A robot's tyre sits on a rim split into two halves, so that it goes on without levers. This is the outer half. The datum is the plane where the halves meet, and distances run outward from it.

- Tyre: 8 inch bead with a 5° tapered seat, 202.4 mm across at 27 mm, where a flange 13 mm high holds the bead; inner tube at 1 bar.
- Inner half: flat where they meet, with four M6 nuts on a 132 mm circle; the tube's valve leaves through this half.
- Shaft: 40 mm pilot and four M8 threads on a 92 mm circle, 45° away from the M6.
- A cover disc, 150 mm across, is clamped on the outside. It bears out to 112 mm across, and is relieved 6 mm deep beyond that, over the heads of the M6 screws.
- Wheel load 282 N, and 254 N sideways at the tread, 155 mm from the axis.
- Rain, grit and winter salt.
- Quantity: 480 a year.

The whole part is a round shell of even thickness, so it can be spun from a flat blank over a mandrel. Press tools would cost far more than 480 rims a year justify, and turning would cut most of a thick slab into chips. 5052 in 3 mm spins well and resists salt under its coating.

The web is flat out to a radius of 77.4 mm, 2.4 mm past the cover disc. A short cone then rises 12 mm to the bead seat, which is 15 mm long and tapers at 5° up to 202.4 mm. The flange turns out to 228.4 mm, the 13 mm that the bead needs. The tyre's side wraps round its edge only 0.8 mm away, and under load would chafe on a square one, so both corners of the edge are rounded to 1 mm before coating.

The bore of 40.2 mm centres the half on the shaft. Four 6.6 mm holes join the halves round the tyre before the wheel is mounted; four 9 mm holes take the wheel screws. They are drilled in a jig after spinning, because spinning would pull them out of round.

The part in CadQuery (millimetres):

```python
"""Outer rim."""

import math
import cadquery as cq

TRACK = 620
ALU = 3
SHAFT_FACE_Y = 332
PILOT_D = 40
WHEEL_PCD = 92
RIM_R, RIM_LIP_R, RIM_FLAT_R, BEAD_Y, SEAT_TAPER = 101.2, 114.2, 79, 52, 5  # 8 inch rim: seat 202.4, 5 degree taper, flange 13 high
RIM_SPLIT = SHAFT_FACE_Y + ALU - TRACK / 2  # the halves meet so far outside the tyre's middle
OUTER_CONE = 12
RIM_EDGE_R = 1  # on both corners of the flange's edge, so that the tyre's side doesn't chafe there
RIM_PCD = 132
CLEAR = {3: 3.4, 4: 4.5, 5: 5.5, 6: 6.6, 8: 9, 10: 11}


def tan(degrees):
    return math.tan(math.radians(degrees))


def outline(corners, plane="XY"):
    """The closed wire through corners (u, v, radius), the first of them sharp."""
    points = [cq.Vector(u, v) for u, v, _ in corners]
    wire = cq.Workplane(plane).moveTo(points[0].x, points[0].y)
    for k in range(1, len(points)):
        point, r = points[k], corners[k][2]
        if not r:
            wire = wire.lineTo(point.x, point.y)
            continue
        a = (points[k - 1] - point).normalized()
        b = (points[(k + 1) % len(points)] - point).normalized()
        half = a.getAngle(b) / 2
        start = point + a * (r / math.tan(half))
        middle = point + (a + b).normalized() * (r / math.sin(half) - r)
        end = point + b * (r / math.tan(half))
        wire = wire.lineTo(start.x, start.y).threePointArc((middle.x, middle.y), (end.x, end.y))
    return wire.close()


def turn(profile):
    """Revolves the half section (radius, z, corner radius) about Z."""
    return outline(profile, "XZ").revolve(360, (0, 0), (0, 1))


def folded(path, t):
    """The section of a sheet that lies to the left of a path, bent with an inner radius of its thickness."""
    points = [cq.Vector(*p) for p in path]
    lefts = [cq.Vector(0, 0, 1).cross((b - a).normalized()) for a, b in zip(points, points[1:])]
    near, far = [], []
    for point, a, b in zip(points, lefts[:1] + lefts, lefts + lefts[-1:]):
        bend, across = a.cross(b).z, point + (a + b) * (t / (1 + a.dot(b)))
        radii = (0, 0) if abs(bend) < 1e-9 else (2 * t, t) if bend > 0 else (t, 2 * t)
        near.append((point.x, point.y, radii[0]))
        far.append((across.x, across.y, radii[1]))
    return near + far[::-1]


def seat_r(cone, depth):
    """The tapered bead seat's radius where it meets the rim's cone."""
    return RIM_R - (depth - cone) * tan(SEAT_TAPER)


def rim_section(cone, depth):
    return folded([(PILOT_D / 2 + 0.1, 0), (RIM_FLAT_R, 0), (seat_r(cone, depth), cone), (RIM_R, depth), (RIM_LIP_R, depth)], ALU)


OUTER_DEPTH = BEAD_Y - RIM_SPLIT
OUTER_RIM = [(r, z, RIM_EDGE_R if math.isclose(r, RIM_LIP_R) else bend) for r, z, bend in rim_section(OUTER_CONE, OUTER_DEPTH)]

rim = (
    turn(OUTER_RIM)
    .copyWorkplane(cq.Workplane("XY"))
    .polarArray(WHEEL_PCD / 2, 0, 360, 4)
    .circle(CLEAR[8] / 2)
    .cutBlind(ALU)
    .copyWorkplane(cq.Workplane("XY"))
    .polarArray(RIM_PCD / 2, 45, 360, 4)
    .circle(CLEAR[6] / 2)
    .cutBlind(ALU)
)

result = rim
```
